The soft outside of a mains connector is yours: grip, cover and cable relief in one, round the parts below. Depths are from the connector's face.

- The rigid nose, 28 x 20 mm, must stay bare for at least its first 20 mm, which enter the inlet. It has a groove 1.2 mm wide and deep across both broad faces from 21.8 mm, then a 29 x 21 mm flange from 23 to 26.5 mm.
- The hard core is 28.8 x 20.6 mm to 35.5 mm, then narrows to 15 x 15 mm from 44 to 56 mm. The body keys into it: at 38 mm a slot 2.6 mm wide cuts through each flank, from 6.4 mm off the middle outward, and the broad face on the earth's side has a pocket 2.6 mm wide from 36 to 40.5 mm, 7.5 mm deep. A 13.4 mm sleeve ends at 57.5 mm; the 11 mm PVC jacket runs on.
- Limits: 37 x 28 mm across, 90 mm deep.

Hands pull it straight out with up to 60 N. The cable sees 133 N and sharp turns. Ratings go on both broad faces. Up to 90 °C at the inlet, blue, flame-retardant, 50,000 a year.

For its bond to the jacket I choose soft flame-retardant PVC, a 105 °C grade, overmoulded in one shot.

The body starts at 21.5 mm, 1.5 mm clear of the inlet's rim, so the nose can seat fully. It fills the nose's grooves and closes round the flange, which ties the grip to the mating face.

The front block is 32.4 x 24 mm, with a label recess of 17.5 x 8 mm on each broad face. Behind it a waist, 20 mm wide and 17.6 mm high, takes finger and thumb. The heel swells to 23.4 mm, so the fingers have something to pull against, and a low rib crosses each thumb face.

The relief tapers from 16.7 to 15.6 mm and ends at 82 mm. Five slots from alternate sides reach the jacket and spread a bend. About 700 mm² of jacket stays bonded behind the sleeve: 133 / 700 = 0.19 MPa.

CAD program (CadQuery, mm):

```python
"""Connector body."""

import math
import cadquery as cq

HARD_DRAFT, SOFT_DRAFT = 0.5, 1
KEY_GROOVE = 1.2
CABLE_D = 11
NOSE_W, NOSE_H, NOSE_R, NOSE_L, NOSE_CHAMFER = 28, 20, 3.5, 21.5, 7
FLANGE_W, FLANGE_H, FLANGE_R, FLANGE_Y, FLANGE_END = 29, 21, 2, 23, 26.5
NOSE_KEY_Y, NOSE_END = FLANGE_Y - KEY_GROOVE, 32
CORE_W, SLEEVE_D, CORE_EDGE_R, RECESS_W, RECESS_X = 24, 13.4, 2, 2.6, 6.4
CUFF_W, CUFF_H, CUFF_R, CUFF_END = 28.8, 20.6, 3, 35.5
CONN_CORE = dict(plan=[(CORE_W / 2, 38, 4), (7.5, 44, 6), (7.5, 56, 3)], height=15, front=NOSE_END, sleeve=57.5, row=38, pocket=(3, 36, 40.5))
GATE_W, GATE_H, VESTIGE = 1.4, 2.4, 0.15
NOSE_GATE = (FLANGE_W / 2, FLANGE_Y + GATE_W / 2)
CONN_CORE_GATE = (CUFF_W / 2, NOSE_END - GATE_W / 2)
EDGE_R = 2.2
HEEL_R = 2.6
RIB_W = 1.1
LABEL_W = 17.5
LABEL_L = 8
LABEL_DEPTH = 0.4
CONN_LABEL_Y = 29.5
FLEX_W, FLEX_PITCH, FLEX_PAST, FLEX_END_R = 1.6, 3.7, 0.6, 0.5
CONN_W, CONN_H, CONN_END = 32.4, 24, 59
THUMB_L, THUMB_Y, THUMB_TOP = 10.5, 52, 9.9
CONN_PLAN = [(CONN_W / 2, 37, 6), (10, 45, 6), (10, 49, 8), (11.7, 53.5, 3), (11.7, CONN_END, HEEL_R)]
CONN_SIDE = [(CONN_H / 2, 39, 8), (8.8, 47, 8), (8.8, 51, 6), (10.8, 55, 3)]
CONN_RELIEF = dict(start=CONN_END - EDGE_R, end=82, root_d=16.8, tip_d=15.6, first=64.5, slots=5)
CONN = dict(jacket=45.5, end=CONN_RELIEF["end"])


def across(y):
    """The plane square to the axis; its normal points to the mating face."""
    return cq.Workplane("XZ", origin=(0, y, 0))


def rod(d, y0, y1):
    return across(y1).circle(d / 2).extrude(y1 - y0)


def outline(half, inset=0):
    """A wire from the corners of its right half, drawn in by an inset."""
    corners = half + [(-x, y, r) for x, y, r in half[::-1]]
    sharp = [cq.Vector(x, y, 0) for x, y, _ in corners]
    points, radii = [], []
    for i, p in enumerate(sharp):
        before = (p - sharp[i - 1]).normalized()
        after = (sharp[(i + 1) % len(sharp)] - p).normalized()
        turn = before.cross(after).z
        points.append(p + (after - before) * (inset / turn))
        r = corners[i][2]
        radii.append(r - math.copysign(inset, turn) if r else 0)
    face = cq.Face.makeFromWires(cq.Wire.makePolygon(points, close=True))
    for p, r in zip(points, radii):
        if r:
            corner = min(face.Vertices(), key=lambda v: (v.Center() - p).Length)
            face = face.fillet2D(r, [corner])
    return face.outerWire()


def nose_form():
    w, h, c = NOSE_W / 2, NOSE_H / 2, NOSE_CHAMFER
    section = cq.Sketch().face(outline([(w, -h, NOSE_R), (w, h - c, NOSE_R), (w - c, h, NOSE_R)]))
    nose = across(FLANGE_Y).placeSketch(section).extrude(FLANGE_Y, taper=HARD_DRAFT)
    # the body locks round this flange
    flange = across(FLANGE_END).rect(FLANGE_W, FLANGE_H).extrude(FLANGE_END - FLANGE_Y).edges("|Y").fillet(FLANGE_R)
    # and into these grooves
    grooves = (
        cq.Workplane()
        .pushPoints([(0, NOSE_KEY_Y + KEY_GROOVE / 2, s * h) for s in (1, -1)])
        .box(FLANGE_W, KEY_GROOVE, 2 * KEY_GROOVE)
    )
    return nose.union(flange).cut(grooves)


def drafted(plan, front, height):
    """The upper half of a block that leans in from the parting plane."""
    half = [(plan[0][0], front, 0), *plan]
    lean = height / 2 * math.tan(math.radians(SOFT_DRAFT))
    top = outline(half, lean).translate(cq.Vector(0, 0, height / 2))
    return cq.Workplane(obj=cq.Solid.makeLoft([outline(half), top], True))


def brick(plan, front, height):
    """A drafted block with rounded edges; its front runs 1 mm into the part before it."""
    return (
        drafted(plan, front - 1, height)
        .faces(">Z").edges("not <Y").fillet(CORE_EDGE_R)
        .mirror("XY", union=True)
    )


def core_form(plan, height, front, sleeve, row, pocket):
    # recesses core out the flanks and key the body; the earth's side has room for a pocket
    recesses = (
        cq.Workplane()
        .pushPoints([(s * (RECESS_X + CORE_W / 2), row) for s in (1, -1)])
        .slot2D(CORE_W, RECESS_W)
        .extrude(height, taper=-SOFT_DRAFT)
        .mirror("XY", union=True)
    )
    earth = (
        cq.Workplane(origin=(pocket[0], sum(pocket[1:]) / 2, 0))
        .slot2D(pocket[2] - pocket[1], RECESS_W, 90)
        .extrude(height, taper=-SOFT_DRAFT)
    )
    return (
        brick(plan, front, height)
        .union(rod(SLEEVE_D, plan[-1][1] - CORE_EDGE_R, sleeve))
        .cut(recesses)
        .cut(earth)
    )


def connector_core():
    """The hard core, with its wide cuff behind the nose's flange."""
    return core_form(**CONN_CORE).union(brick([(CUFF_W / 2, CUFF_END, CUFF_R)], FLANGE_END, CUFF_H))


def relief(start, end, root_d, tip_d, first, slots):
    """The flex relief: a cone with slots from alternate sides, down to the jacket."""
    cone = cq.Solid.makeCone(tip_d / 2, root_d / 2, end - start, cq.Vector(0, end, 0), cq.Vector(0, -1, 0))
    cuts = (
        cq.Workplane()
        .pushPoints([((-1) ** i * (FLEX_PAST - root_d / 2), first + i * FLEX_PITCH) for i in range(slots)])
        .slot2D(root_d, FLEX_W)
        .extrude(root_d / 2, taper=-SOFT_DRAFT)
        .mirror("XY", union=True)
    )
    return cq.Workplane(obj=cone).faces(">Y").edges().fillet(FLEX_END_R).cut(cuts)


def buried(forms, gates, end):
    """What a body is moulded over."""
    insert = rod(CABLE_D, end["jacket"], end["end"])
    for form in forms:
        insert = insert.union(form)
    vestiges = cq.Workplane().pushPoints(gates).box(2 * VESTIGE, GATE_W + VESTIGE, GATE_H + VESTIGE)
    return insert.union(vestiges)


def connector_form():
    side = cq.Sketch().face(outline([(CONN_H / 2, 0, 0), *CONN_SIDE, (CONN_SIDE[-1][0], CONN["end"], 0)]))
    profile = (
        cq.Workplane(cq.Plane(origin=(0, 0, 0), xDir=(0, 0, 1), normal=(-1, 0, 0)))
        .placeSketch(side)
        .extrude(CONN_W, both=True)
    )
    thumb = cq.Workplane(origin=(0, THUMB_Y, THUMB_TOP)).slot2D(THUMB_L, RIB_W).extrude(-EDGE_R)
    label = cq.Workplane(origin=(0, CONN_LABEL_Y, CONN_H / 2)).box(LABEL_W, LABEL_L, 2 * LABEL_DEPTH)
    return (
        drafted(CONN_PLAN, NOSE_L, CONN_H + 2)
        .intersect(profile)
        .edges()
        .filter(lambda e: e.BoundingBox().zmin > 1 and (abs(e.Center().x) > 1 or e.Center().y > CONN_END - 1))
        .fillet(EDGE_R)
        .union(thumb)
        .cut(label)
        .mirror("XY", union=True)  # the underside is like the top
        .union(relief(**CONN_RELIEF))
    )


def connector_insert():
    return buried([nose_form(), connector_core()], [NOSE_GATE, CONN_CORE_GATE], CONN)


result = connector_form().cut(connector_insert())
```
